- Job: the fixed foot of a 5 kg robot arm. It carries the first joint and houses the supply electronics.
- Datum: centre of the underside; 0° points to the cable socket.
- Below: a plate with four M8 threads on a 132 mm circle at 45°, and two 6 mm dowels on the same circle at 0° and 180°, standing 4 mm proud.
- Above: the joint's flange, Ø98, meets the base at 81.5 mm height. Its Ø76 spigot reaches 5 mm down and carries an O-ring, 2.2 mm below the flange's face. Four 4 mm dowels stand 5.5 mm out at 42.5 mm radius, at 45°, 135°, 225° and 300°. A clamp band grips both flanges between 76.5 and 86.5 mm; it needs a Ø92 neck behind a flange 3 mm thick.
- Socket: M20 × 1.5, axis 52 mm up.
- Inside: an Ø84 board at 24.5 mm height, with leads reaching 46.4 mm radius. A Ø115.2 × 3 mm cover closes the underside with four M3 screws on a 106 mm circle from 0°.
- Load: 286 N m in a hard stop, turning or tipping.
- Sealed to IP65; 500 a year.

The base must be stiff, sealed and hollow, with a narrow mouth over a wide room. At 500 a year that suits an A356 sand casting round one core, turned at both ends and painted.

The room is Ø94, because leads run outside the board at up to 46.4 mm radius. The barrel is Ø118. Its 12 mm wall is thick for the load, but it holds the cover's M3 threads and gives the M20 socket about 10 mm of thread behind a spot face.

The foot is Ø150 and 10 mm thick. M8 heads, 13 mm across at 66 mm radius, clear the barrel by 0.5 mm. A sand casting needs a fillet at the barrel's root, here of 3 mm, and on a plain foot the heads would ride 1.3 mm up it. So each head has a Ø14 spot face, cut 0.5 mm into the foot. Its cutter reaches down some 70 mm beside the barrel, and may skim it where the casting is thick; the wall can spare that. The arm can tip the base any way. The worst is along a diagonal, where two bolts stand 132 mm apart: 286 N m then pulls one of them with about 2.2 kN, which an M8 bears easily.

The Ø76 bore centres the joint, and the O-ring round the spigot seals in it. Dowel holes are 0.05 mm over size, so they slide on. The cover sits 1.5 mm above the underside, and a step above it holds a 1.5 mm O-ring.

The model, in CadQuery:

```python
"""Base."""

import math
import cadquery as cq

LEAD_IN, EDGE = 0.5, 0.3
PIN_SLIP = 0.05  # a dowel's sliding hole is this much over its size; two reamed holes hold their distance to +-0.05
SEAM_DOWELS = (45, 135, 225, 300)  # uneven, so that a link goes on one way only
DOWEL_IN = 4.5
BASE_CORD = 1.5
SQUEEZE = 0.2
GLAND_W = 1.3

BASE_H = 87
BASE_D = 118
FOOT_D = 150
FOOT_T = 10
FOOT_PCD = 132
FOOT_FILLET, FOOT_SPOT = 3, 0.5  # the cast root of the barrel, and the depth of the spot faces that seat the bolts' heads beside it
FOOT_PIN = (6, 10)
BASE_BORE = 94
COVER_D = 116
COVER_PCD = 106
COVER_RECESS = 4.5
INLET_Z = 52
INLET_M = 20
INLET_FLAT = 57
PITCH = {3: 0.5}
CLEARANCE = {8: 9}
COUNTERBORE = {8: 14}
DRILL_POINT = 140

# The sleeve's end on top of the barrel
SPLIT_Z = BASE_H - 5.5
SLEEVE_Z = BASE_H - 11
LEDGE_Z = BASE_H - 16
FLAT_T = 3
FLANGE, NECK, SPIGOT = 98, 92, 76
SEAM_PIN = (4, 10)
DOWEL_R = 42.5


def spot(r, angle):
    return r * math.cos(math.radians(angle)), r * math.sin(math.radians(angle))


def gland(cord):
    """Width and depth of an O-ring's groove."""
    return GLAND_W * cord, (1 - SQUEEZE) * cord


def blind_hole(d, depth, drill_d, drill_depth):
    """What one blind hole takes out of the metal, from a little above its mouth."""
    point = drill_d / 2 / math.tan(math.radians(DRILL_POINT / 2))
    return (
        cq.Workplane("XZ")
        .polyline([
            (0, 0.1), (d / 2, 0.1), (d / 2, -depth), (drill_d / 2, -depth),
            (drill_d / 2, -drill_depth), (0, -drill_depth - point),
        ])
        .close()
        .revolve(360, (0, 0, 0), (0, 1, 0))
        .val()
    )


width, depth = gland(BASE_CORD)
step = BASE_BORE + 1 + 2 * width
back = SPLIT_Z - FLAT_T

base = (
    cq.Workplane("XZ")
    .polyline([
        # foot
        (COVER_D / 2, LEAD_IN),
        (COVER_D / 2 + LEAD_IN, 0),
        (FOOT_D / 2 - LEAD_IN, 0),
        (FOOT_D / 2, LEAD_IN),
        (FOOT_D / 2, FOOT_T - 1),
        (FOOT_D / 2 - 1, FOOT_T),
        # barrel
        (BASE_D / 2, FOOT_T),
        (BASE_D / 2, SLEEVE_Z - EDGE),
        (BASE_D / 2 - EDGE, SLEEVE_Z),
        # neck and flange
        (NECK / 2, SLEEVE_Z),
        (NECK / 2, back),
        (FLANGE / 2, back),
        (FLANGE / 2, SPLIT_Z),
        # bore
        (SPIGOT / 2 + LEAD_IN, SPLIT_Z),
        (SPIGOT / 2, SPLIT_Z - LEAD_IN),
        (SPIGOT / 2, LEDGE_Z),
        (BASE_BORE / 2, LEDGE_Z - 6),
        # O-ring's groove and the cover's recess
        (BASE_BORE / 2, COVER_RECESS + depth),
        (step / 2, COVER_RECESS + depth),
        (step / 2, COVER_RECESS),
        (COVER_D / 2, COVER_RECESS),
    ])
    .close()
    .revolve(360, (0, 0, 0), (0, 1, 0))
)

# cast root of the barrel
base = (
    base.edges("%CIRCLE")
    .filter(lambda e: abs(e.Center().z - FOOT_T) < 0.1 and abs(e.radius() - BASE_D / 2) < 0.1)
    .fillet(FOOT_FILLET)
)

# foot bolts
spot_faces = (
    cq.Workplane("XY", origin=(0, 0, FOOT_T - FOOT_SPOT))
    .polarArray(FOOT_PCD / 2, 45, 360, 4)
    .circle(COUNTERBORE[8] / 2)
    .extrude(FOOT_SPOT + 2)
)
foot_bolts = (
    cq.Workplane("XY")
    .polarArray(FOOT_PCD / 2, 45, 360, 4)
    .circle(CLEARANCE[8] / 2)
    .extrude(FOOT_T)
)
base = base.cut(spot_faces).cut(foot_bolts)

# foot dowels
foot_dowels = (
    cq.Workplane("XY", origin=(0, 0, -0.1))
    .pushPoints([(FOOT_PCD / 2, 0), (-FOOT_PCD / 2, 0)])
    .circle((FOOT_PIN[0] + PIN_SLIP) / 2)
    .extrude(FOOT_T + 0.2)
)
base = base.cut(foot_dowels)

# cover screws; a blind thread runs two pitches past the depth that its screw takes
thread = 6 + 2 * PITCH[3]
cover_screw = blind_hole(3, thread, 3 - PITCH[3], thread + 2 * PITCH[3])
cover_screws = (
    cq.Workplane(cq.Plane(origin=(0, 0, COVER_RECESS), xDir=(1, 0, 0), normal=(0, 0, -1)))
    .polarArray(COVER_PCD / 2, 0, 360, 4)
    .eachpoint(lambda loc: cover_screw.moved(loc))
)
base = base.cut(cover_screws)

# inlet face and thread
inlet = cq.Workplane("YZ", origin=(INLET_FLAT, 0, INLET_Z))
base = base.cut(inlet.circle((INLET_M + 6) / 2).extrude(7))
base = base.cut(inlet.circle(INLET_M / 2).extrude(-(INLET_FLAT - BASE_BORE / 2 + 1.3)))

# seam dowels
dowel_d = round(SEAM_PIN[0] + PIN_SLIP, 2)
dowel_depth = SEAM_PIN[1] - DOWEL_IN + 0.5
seam_dowel = blind_hole(dowel_d, dowel_depth, round(dowel_d - 0.2, 1), dowel_depth + 0.6)
seam_dowels = (
    cq.Workplane("XY", origin=(0, 0, SPLIT_Z))
    .pushPoints([spot(DOWEL_R, angle) for angle in SEAM_DOWELS])
    .eachpoint(lambda loc: seam_dowel.moved(loc))
)
base = base.cut(seam_dowels)

result = base
```
